Frame inside the right motor nacelle of a V-tailed drone. Datum: the nacelle's axis, x aft from its front edge. The fin's plane, rising 32.5° outboard, contains the axis.

Two glued skins, 0.35 mm thick, meet in that plane. Their outer radius is 45 at x = 0, 52.5 at 126, 47 at 251 and 38 at 261. In the plane an 8 mm spar crosses at 166, a 5 mm pin at 81, and a 28 × 12 mm cable way enters inboard at 123. A 4 mm control rod crosses at 211, swept 5.2° aft going outboard. Its servo (27 × 27 × 10 mm, 32 N at the arm) has its output 60 ahead and 11 above the plane, reached from above through a 98 × 50 mm opening centred at 176 and turned 11° inboard from square to the plane. Its cover, 116 × 58 mm, is held by two 2.2 mm tapping screws 108 mm apart.

The motor plate (65.4 mm across, three M3 on a 56 mm circle) seats at 254, aimed 5° down forward; thrust 9 N. A cone, 0.4 mm thick and narrowing forward at 25° from radius 45, is glued on in front. Four a year; each gram costs 0.8 g of ballast.

The skins give the shape, so I put material only where something is held or glued. Sintered PA12 suits such an open frame at four a year.

Lands lie 0.5 mm under the outline, for skin and glue: 4 mm for each half along the seams and at the front, 11 mm at the tail. Hoops of 1.2 mm stand at pin and spar. The spar passes through a 10 mm tube, the backbone of the frame.

The servo's box is grown in. Two 1.2 mm gussets tie it to the spar's tube, so the 32 N don't bend the box alone. The rod turns in a bearing about 48 mm long, reamed to 4.05 mm, with a web to the same tube.

The motor's seat carries the 5° itself, so the plate can stay flat. Its three bosses take brass M3 inserts and are gusseted. A rim edges the opening for a cover.

The part in build123d (millimetres):

```python
"""Frame of the right nacelle. x points forward along its axis, with the front edge at -619; y points outboard in the fin's plane; z is square to that plane and points down."""

import functools
import math
from build123d import *

WALL = 0.8  # printed skins and ribs
END_RIB = 1.2  # ribs that are glued or screwed to
GLUE = 0.15  # bond line
PLAY = 0.3
REAMED = 0.05  # on the diameter: the pins of the linkages and the bearings that take their push
LEAD_IN = 0.5
POD_R = 65
COLLAR = 6
PILOT_D = 1.7
FIN_ANGLE = 32.5
FIN_ROOT = 177
FIN_SPAR_X = -785
FIN_SPAR_D = 8
FIN_PIN_X = -700
FIN_PIN_D = 5
DUCT_X, DUCT_SIZE = -742, (28, 12)  # cable way from pod to nacelle
RUDDER_IN = 213
RUDDER_OUT = 388
RUDDER_X_IN = -838
RUDDER_X_OUT = -854
TORQUE_ROD_D = 4
NACELLE_Y = 126
NACELLE_ROWS = ((-619, 45), (-635, 48), (-675, 50.7), (-745, 52.5), (-815, 51), (-870, 47))  # x, radius
NACELLE_FRONT, CONE_R = NACELLE_ROWS[0]
NACELLE_END, NACELLE_END_R = -880, 38
COWL_WALL = 0.35
CONE_WALL = 0.4
LAND, LAND_WIDTH, TAIL_RING = COWL_WALL + GLUE, 4, 11  # the frame under the skin: its depth, the glued width at each edge and at the tail
NACELLE_HOOPS, NACELLE_HOOP_R = (FIN_PIN_X, FIN_SPAR_X), 48.5
CONE_TIP, CONE_TIP_R, CONE_BELLY = -547, 6, (-590, 30.5)
ACCESS_X, ACCESS_D, ACCESS_PITCH, ACCESS_CLOCK = -795, 50, 24, -11  # three merged holes open on servo, pushrod and lever
ACCESS_SIZE, ACCESS_SCREW_PITCH = (116, 58), 108  # the cover that lies over them
PROP_X = -899
THRUST_ANGLE = 5
PROP_HUB_H = 7
MOTOR_H = 20.5
MOTOR_X = PROP_X + PROP_HUB_H / 2 + MOTOR_H
FIREWALL_THICK = 2
RECESS_R = 33
FIREWALL_PCD = 56
FIREWALL_CLOCK = -30
SERVO_SIZE, SERVO_OFFSET, SERVO_NECK = (27, 27, 10), 8, 4  # case; its middle from the output; its face from the arm
SERVO_LUG = (33, 5, 1.6)
SERVO_LUG_Y = 9
BOX_SIZE, BOX_SCREWS, COVER_THICK = (42, 28.2), ((17.3, -3), (-17.3, -3)), 1
BOX_POCKETS = ((-13.3, -6.2), (10.6, 13.3))  # lightening pockets each side of the servo
GUSSET_Y, GUSSET_TOE = (-5, 10), 3  # two gussets tie a tail servo's box to the spar's tube: from the box's middle; their height at its ends
PAD_ROOM = 0.7
TAIL_SERVO_REACH = 60
TAIL_SERVO_DROP = 11
ARM_R = 10
HORN_R = 20
ARM_THICK = 1.5
M3_INSERT = 4
INSERT_LENGTH = 4


def across(y):
    """The plane of a section at y: its x is forward, its y runs along z."""
    return Plane.XZ.offset(-y)


def rudder_hinge(y):
    return RUDDER_X_IN + (RUDDER_X_OUT - RUDDER_X_IN) * (y - RUDDER_IN) / (RUDDER_OUT - RUDDER_IN)


def nacelle_line(grow=0.0):
    """The nacelle's outline from its mouth to its tail, as x and radius."""
    with BuildLine() as line:
        side = Spline(*[(x, r + grow) for x, r in NACELLE_ROWS])
        TangentArc(side @ 1, (NACELLE_END - grow, NACELLE_END_R), tangent=side % 1)
    return line.wire()


def nacelle_radius(x):
    line = nacelle_line()
    return min((line @ (k / 500) for k in range(501)), key=lambda point: abs(point.X - x)).Y


@functools.cache
def nacelle_body(grow=0.0):
    """The nacelle as a solid about the x axis."""
    with BuildPart() as body:
        with BuildSketch(Plane.XZ):
            with BuildLine():
                add(nacelle_line(grow))
                Polyline((NACELLE_END - grow, NACELLE_END_R), (NACELLE_END - grow, 0), (NACELLE_FRONT, 0), (NACELLE_FRONT, CONE_R + grow))
            make_face()
        revolve(axis=Axis.X)
    return body.part


def cone_line(inset=0.0):
    """The cone's outline from its base to its tip, as x and radius."""
    less = inset * math.hypot(1, (CONE_R - CONE_TIP_R) / (CONE_TIP - NACELLE_FRONT))
    return Edge.make_three_point_arc(*[(x, r - less) for x, r in ((NACELLE_FRONT, CONE_R), CONE_BELLY, (CONE_TIP, CONE_TIP_R))])


FINS = {"left": Rot(FIN_ANGLE, 0, 0), "right": Rot(180 - FIN_ANGLE, 0, 0)}
NACELLES = {side: fin * Pos(0, NACELLE_Y, 0) for side, fin in FINS.items()}
AFT = Rot(0, -90, 0)  # z points aft
ON_EDGE = Rot(90, 0, 0)  # a flat piece stands along x
OUTWARD = Rot(-90, 0, 0)  # z points along y
RUDDER_SWEEP = math.degrees(math.atan2(RUDDER_X_IN - RUDDER_X_OUT, RUDDER_OUT - RUDDER_IN))
RUDDER_AXIS = Pos(rudder_hinge(NACELLE_Y), NACELLE_Y, 0) * Rot(0, 0, RUDDER_SWEEP)  # y runs along the hinge, from the nacelle's axis
SEATS = {side: Pos(MOTOR_X, 0, 0) * fin.inverse() * Rot(0, THRUST_ANGLE, 0) * fin * AFT * Rot(0, 0, FIREWALL_CLOCK) for side, fin in FINS.items()}  # of the motors, in their nacelles
ACCESS = Rot(ACCESS_CLOCK + 180, 0, 0)  # in the nacelle: z points out through the access cover
ACCESS_HOLES = [ACCESS * Pos(ACCESS_X + k * ACCESS_PITCH, 0, POD_R) for k in (-1, 0, 1)]
ACCESS_SCREWS = [ACCESS * Pos(x, 0, round(nacelle_radius(x) + WALL + 0.4, 1)) for x in (ACCESS_X + way * ACCESS_SCREW_PITCH / 2 for way in (1, -1))]
BOX_TOP = SERVO_SIZE[2] / 2 + PAD_ROOM + WALL
BOX_AT = (-SERVO_OFFSET, -SERVO_NECK - BOX_SIZE[1] / 2)  # middle of the servo box, from the output


class Linkage:
    """Servo, arm, pushrod and horn, square at neutral. hinge and servo are places whose y is the axis; hand is -1 if the servo lies toward +y."""

    def __init__(self, hinge, servo, hand=1):
        output = (hinge.inverse() * servo).position
        self.lean = math.degrees(math.atan2(output.Z, output.X) + math.asin((HORN_R - ARM_R) / output.length))
        self.length = math.sqrt(output.length**2 - (HORN_R - ARM_R) ** 2)
        self.horn_pin = (HORN_R * math.sin(math.radians(self.lean)), -HORN_R * math.cos(math.radians(self.lean)))
        flip = Rot(0 if hand > 0 else 180, 0, 0)
        self.hinge, self.case = hinge, servo * flip
        self.arm = hinge * Pos(output) * Rot(0, -self.lean, 0) * Rot(0, 0, 0 if hand > 0 else 180)
        self.box = servo * Pos(BOX_AT[0], hand * BOX_AT[1], 0) * Rot(0, 0, 0 if hand > 0 else 180)
        self.cover = self.box * Pos(0, 0, -SERVO_SIZE[2] / 2 - COVER_THICK)
        self.rod = hinge * Rot(0, -self.lean, 0) * Pos(0, 0, -HORN_R)
        self.clevises = [self.rod, self.rod * Pos(self.length, 0, 0) * Rot(0, 0, 180)]


RUDDER_LINKS = {side: Linkage(fin * RUDDER_AXIS, fin * RUDDER_AXIS * Pos(TAIL_SERVO_REACH, 0, -TAIL_SERVO_DROP)) for side, fin in FINS.items()}


def polar(radius, count, start=0):
    return [Pos(radius * math.cos(math.radians(a)), radius * math.sin(math.radians(a))) for a in (start + 360 / count * k for k in range(count))]


FROM_BASE = (Align.CENTER, Align.CENTER, Align.MIN)
FROM_TOP = (Align.CENTER, Align.CENTER, Align.MAX)
FIREWALL_HOLES = polar(FIREWALL_PCD / 2, 3)


def bore(place, diameter, depth, lead_in=LEAD_IN):
    """A hole along -z of a place, with a lead-in at its mouth."""
    with BuildPart() as tool:
        with BuildSketch(Plane(place * ON_EDGE)):
            Polygon((0, 1), (diameter / 2 + lead_in, 1), (diameter / 2 + lead_in, 0), (diameter / 2, -lead_in), (diameter / 2, -depth), (0, -depth), align=None)
        revolve(axis=Axis(place))
    return tool.part


def access_prism():
    """What lies under the access cover's outline, from half the pod's radius off the nacelle's axis out."""
    with BuildPart() as prism:
        with BuildSketch(Plane(ACCESS * Pos(ACCESS_X, 0, POD_R / 2))):
            SlotOverall(*ACCESS_SIZE)
        extrude(amount=POD_R)
    return prism.part


def nacelle_ways(grow, start=0):
    """The ways of spar, pin and cable through the nacelle's skin, from so far off its axis."""
    with BuildPart() as ways:
        for hand in (1, -1):
            with BuildSketch(across(hand * start)):
                for x, diameter in ((FIN_SPAR_X, FIN_SPAR_D), (FIN_PIN_X, FIN_PIN_D)):
                    with Locations((x, 0)):
                        Circle(diameter / 2 + GLUE + grow)
                if hand < 0:
                    with Locations((DUCT_X, 0)):
                        SlotOverall(DUCT_SIZE[0] + 2 * grow, DUCT_SIZE[1] + 2 * grow)
            extrude(amount=-hand * POD_R)
    return ways.part


@functools.cache
def nacelle_skeleton():
    """What both nacelle frames share: lands for the skins, hoops, the sockets of spar and pin, the rod's bearing and the servo's box."""
    hinge, box = Pos(0, -NACELLE_Y, 0) * RUDDER_AXIS, NACELLES["left"].inverse() * RUDDER_LINKS["left"].box
    length, reach = NACELLE_FRONT - NACELLE_END, 4 * POD_R
    with BuildPart() as frame:
        with Locations((NACELLE_FRONT - length / 2, 0, 0)):
            Box(length + 2, reach, 2 * LAND_WIDTH)  # under both seams
        with Locations((NACELLE_FRONT, 0, 0)):
            Box(2 * LAND_WIDTH, reach, reach)
        with Locations((NACELLE_END, 0, 0)):
            Box(2 * TAIL_RING, reach, reach)
        with Locations(ACCESS * Pos((NACELLE_END + ACCESS_X) / 2, 0, POD_R)):
            Box(ACCESS_X - NACELLE_END, 2 * LAND_WIDTH, POD_R)
        add([access_prism(), nacelle_ways(LAND_WIDTH, POD_R / 2)])
        add(nacelle_body(-LAND - WALL), mode=Mode.SUBTRACT)
        for x in NACELLE_HOOPS:
            with BuildSketch(Plane.YZ.offset(x)):
                Circle(POD_R)
                Circle(NACELLE_HOOP_R, mode=Mode.SUBTRACT)
            extrude(amount=END_RIB / 2, both=True)
        with Locations(*ACCESS_HOLES):
            Cylinder(ACCESS_D / 2, POD_R / 2, align=FROM_TOP, mode=Mode.SUBTRACT)
        with Locations(*ACCESS_SCREWS):
            Cylinder(PILOT_D / 2 + 1.8, 7.5, align=FROM_TOP)
            Cylinder(PILOT_D / 2, 16, rotation=(0, 0, 45), mode=Mode.SUBTRACT)
        with Locations(Pos(FIN_SPAR_X, 0, 0) * OUTWARD):
            Cylinder(FIN_SPAR_D / 2 + 1, 2 * POD_R)
        with Locations(*[Pos(FIN_PIN_X, hand * NACELLE_HOOP_R, 0) * OUTWARD for hand in (1, -1)]):
            Cylinder(FIN_PIN_D / 2 + 1, 2 * COLLAR)
        with Locations(hinge * Pos(0, ARM_THICK / 2 + PLAY, 0) * OUTWARD):
            Cylinder(TORQUE_ROD_D / 2 + 1.4, POD_R, align=FROM_BASE)  # bearing of the torque rod
        with BuildSketch():  # web from that bearing to the spar's tube
            Polygon(*[(p.X, p.Y) for p in ((hinge * Pos(0, y, 0)).position for y in (POD_R, 4))], (FIN_SPAR_X, 4), (FIN_SPAR_X, POD_R), align=None)
            with Locations(((hinge.position.X + FIN_SPAR_X) / 2 - 1, 28)):
                RectangleRounded(24, 28, 8, mode=Mode.SUBTRACT)
        extrude(amount=END_RIB / 2, both=True)
        with Locations(box):
            add(make_servo_box())
        for y in GUSSET_Y:
            spar, end = (box.inverse() * Pos(FIN_SPAR_X, box.position.Y + y, 0)).position, BOX_SIZE[0] / 2
            with BuildSketch(Plane(box * across(y).location)):
                crown = [(spar.X + way * FIN_SPAR_D / 4, spar.Z + FIN_SPAR_D / 2) for way in (1, -1)]
                Polygon((-end, BOX_TOP), (end, BOX_TOP), (end, BOX_TOP + GUSSET_TOE), *crown, (-end, BOX_TOP + GUSSET_TOE), align=None)
            extrude(amount=END_RIB / 2, both=True)
    return frame.part


def make_servo_box():
    length, depth, thick = SERVO_SIZE
    with BuildPart() as box:
        with BuildSketch(Plane.XY.offset(-thick / 2)):
            RectangleRounded(*BOX_SIZE, 1.5)
        extrude(amount=thick / 2 + BOX_TOP)
        with BuildSketch(Plane.XY.offset(-thick / 2)):
            with Locations((0, BOX_SIZE[1] / 2)):
                Rectangle(length + PLAY, 2 * depth + PLAY)
                with Locations((0, -SERVO_LUG_Y + 2)):
                    Rectangle(SERVO_LUG[0] + PLAY, SERVO_LUG[1] + PLAY)
            with Locations((0, -BOX_SIZE[1] / 2)):
                Rectangle(8, 6)  # servo lead
        extrude(amount=thick + PAD_ROOM, mode=Mode.SUBTRACT)
        with BuildSketch(Plane.XY.offset(-thick / 2)):
            inner, outer = (length + PLAY) / 2 + WALL, BOX_SIZE[0] / 2 - WALL
            for low, high in BOX_POCKETS:
                with Locations(*[(hand * (inner + outer) / 2, (low + high) / 2) for hand in (1, -1)]):
                    RectangleRounded(outer - inner, high - low, 1)
        extrude(amount=2 * thick, mode=Mode.SUBTRACT)
        with Locations(*[(x, y, -thick / 2) for x, y in BOX_SCREWS]):
            Cylinder(PILOT_D / 2, 8, align=FROM_BASE, mode=Mode.SUBTRACT)
    return box.part


side = "right"

hinge, seat = Pos(0, -NACELLE_Y, 0) * RUDDER_AXIS, SEATS[side] * Pos(0, 0, -FIREWALL_THICK)
boss_r, boss_h, land = M3_INSERT / 2 + 2.2, INSERT_LENGTH + 1.5, cone_line(CONE_WALL + GLUE)
with BuildPart() as frame:
    add(nacelle_skeleton())
    with BuildSketch(Plane(seat * Pos(0, 0, -2))):
        Circle(RECESS_R + 1)
        Circle(RECESS_R - 1, mode=Mode.SUBTRACT)
    extrude(amount=TAIL_RING + 2)
    with BuildSketch(Plane(seat)), PolarLocations(FIREWALL_PCD / 2, 3):
        Circle(boss_r)
        Rectangle(RECESS_R + 1 - FIREWALL_PCD / 2, 2 * boss_r, align=(Align.MIN, Align.CENTER))
    extrude(amount=-boss_h)
    with BuildSketch(Plane(seat * Pos(0, 0, -boss_h))), PolarLocations(RECESS_R, 3), GridLocations(1, 2 * boss_r - END_RIB - 1, 1, 2):
        Rectangle(POD_R, END_RIB, align=(Align.MIN, Align.CENTER))  # gussets
    extrude(amount=boss_h + TAIL_RING)
    add(nacelle_body(-LAND), mode=Mode.INTERSECT)
    with BuildSketch(Plane.XZ):  # land of the cone
        base, lip = land @ 0, land.position_at(LAND_WIDTH + 1, position_mode=PositionMode.LENGTH)
        Polygon(base - Vector(1, 0), base, lip, lip - Vector(0, 1), base - Vector(0, 1), base - Vector(1, 1), align=None)
    revolve(axis=Axis.X)
    with Locations(seat):
        Cylinder(RECESS_R, 2 * TAIL_RING, align=FROM_BASE, mode=Mode.SUBTRACT)
    with Locations(*[seat * hole for hole in FIREWALL_HOLES]):
        Cylinder(M3_INSERT / 2, boss_h, align=FROM_TOP, mode=Mode.SUBTRACT)
    add(nacelle_ways(0), mode=Mode.SUBTRACT)
    mouth = round(nacelle_radius(rudder_hinge(FIN_ROOT)) - LAND - LEAD_IN, 1)
    add(bore(hinge * Pos(0, mouth, 0) * OUTWARD, TORQUE_ROD_D + REAMED, mouth), mode=Mode.SUBTRACT)

result = frame.part
```
